The moving platform of a fast picking robot has two of these, each linking four rods to two upright hinges. From a datum midway between the hinges, at the height of the rods' ball joints, the hinges stand at y = ±54 mm. Each has a bearing whose 18 mm inner ring ends 24 mm below the datum, and a screw with a 12 mm shoulder that rises 4 mm further, then 16 mm of M10 thread. The ball joints come in pairs, 96 mm apart, centred at x = 10, y = ±64 mm on level lines at 45 degrees, square to the corner's outward diagonal. Their studs need M10 threads and seats 26 mm from each ball. Rod ends swing 60 degrees round the balls, with up to 1,300 N on any one. It is washed daily; 300 a year.

Every gram here has to be accelerated, so it is aluminium. The two barrels for the studs lie at 45 degrees to the bar, which would take many set-ups from a block. Investment casting gives the shape, and only the seats, bores and threads are machined before nickel plating.

A bar 24 mm wide and 18 mm high joins two 36 mm hinge bosses. Each barrel is 44 mm long, which is 96 less two studs of 26 mm. It is 22 mm thick and tapers to 18 mm at the ends, to clear the swinging rod ends. One M10 thread runs right through it for both studs.

Under each boss an 18 mm land touches only the bearing's inner ring. A 12 mm bore, 5 mm deep, locates the screw's shoulder without bottoming. The thread above it is blind, with 6 mm of metal over its end, so no water collects from above.

CAD program (CadQuery, mm):

```python
"""Side member."""

import cadquery as cq

WRIST_X, WRIST_Y = 100, 64  # middle of a ball pair on the platform
HINGE_X, HINGE_Y = 90, 54
BARREL_D, BARREL_L, BARREL_END_D, BARREL_TAPER = 22, 44, 18, 10  # carries two ball studs
STUD_THREAD = 10
SIDE_TOP, SIDE_LOW, SIDE_W, SIDE_BOSS_D = 9, -21, 24, 36
HINGE_D = 12
HINGE_L = 25
HINGE_THREAD = 10
HINGE_THREAD_L = 16
HINGE_W = 21
LAND_D = 18
LAND_Z = -24
HINGE_FLOOR = LAND_Z - HINGE_W
HINGE_SEAT = HINGE_FLOOR + HINGE_L + 1  # the shoulder is located in a bored seat and stops short of its floor
PITCH = {3: 0.5, 4: 0.7, 5: 0.8, 6: 1, 8: 1.25, 10: 1.5, 12: 1.75, 16: 2}
TAP_DRILL = {3: 2.5, 4: 3.3, 5: 4.2, 6: 5, 8: 6.8, 10: 8.5, 12: 10.2, 16: 14}


def turned(points):
    """A turned shape about Z from (diameter, height) points."""
    return (
        cq.Workplane("XZ")
        .polyline([(d / 2, z) for d, z in points])
        .close()
        .revolve(360, (0, 0, 0), (0, 1, 0))
    )


SIDE_HINGES = [(0, HINGE_Y), (0, -HINGE_Y)]


def barrel_plane(way):
    """Across the barrel at one end of a side member."""
    return cq.Plane(origin=(WRIST_X - HINGE_X, way * WRIST_Y, 0), xDir=(0, 0, 1), normal=(1, -way, 0))


boss = turned([
    (0, LAND_Z),
    (LAND_D, LAND_Z),
    (LAND_D, SIDE_LOW),
    (SIDE_BOSS_D, SIDE_LOW),
    (SIDE_BOSS_D, 5),
    (SIDE_BOSS_D - 12, SIDE_TOP + 2.5),
    (0, SIDE_TOP + 2.5),
])

barrel = turned([
    (0, -BARREL_L / 2),
    (BARREL_END_D, -BARREL_L / 2),
    (BARREL_D, -BARREL_L / 2 + BARREL_TAPER),
    (BARREL_D, BARREL_L / 2 - BARREL_TAPER),
    (BARREL_END_D, BARREL_L / 2),
    (0, BARREL_L / 2),
])

# bored seat with a lead-in chamfer, then a blind thread with the tap drill's run-on and point
lead = 0.3
core = TAP_DRILL[HINGE_THREAD]
thread_end = HINGE_SEAT + HINGE_THREAD_L + 2.5
floor = thread_end + 3 * PITCH[HINGE_THREAD]
hinge_hole = turned([
    (0, LAND_Z),
    (HINGE_D + 2 * lead, LAND_Z),
    (HINGE_D, LAND_Z + lead),
    (HINGE_D, HINGE_SEAT),
    (HINGE_THREAD, HINGE_SEAT),
    (HINGE_THREAD, thread_end),
    (core, thread_end),
    (core, floor),
    (0, floor + 0.18 * core),
])

side = (
    cq.Workplane("XY")
    .workplane(offset=-SIDE_TOP)
    .slot2D(2 * HINGE_Y + 8 + SIDE_W, SIDE_W, 90)
    .extrude(2 * SIDE_TOP)
    .faces("|Z")
    .edges()
    .fillet(4)
)
for x, y in SIDE_HINGES:
    side = side.union(boss.translate((x, y, 0)))
for way in (1, -1):
    side = side.union(barrel.val().moved(barrel_plane(way).location))

for x, y in SIDE_HINGES:
    side = side.cut(hinge_hole.translate((x, y, 0)))
for way in (1, -1):
    stud_hole = (
        cq.Workplane(barrel_plane(way))
        .workplane(offset=-BARREL_L / 2)
        .circle(STUD_THREAD / 2)
        .extrude(BARREL_L)
    )
    side = side.cut(stud_hole)

result = side
```
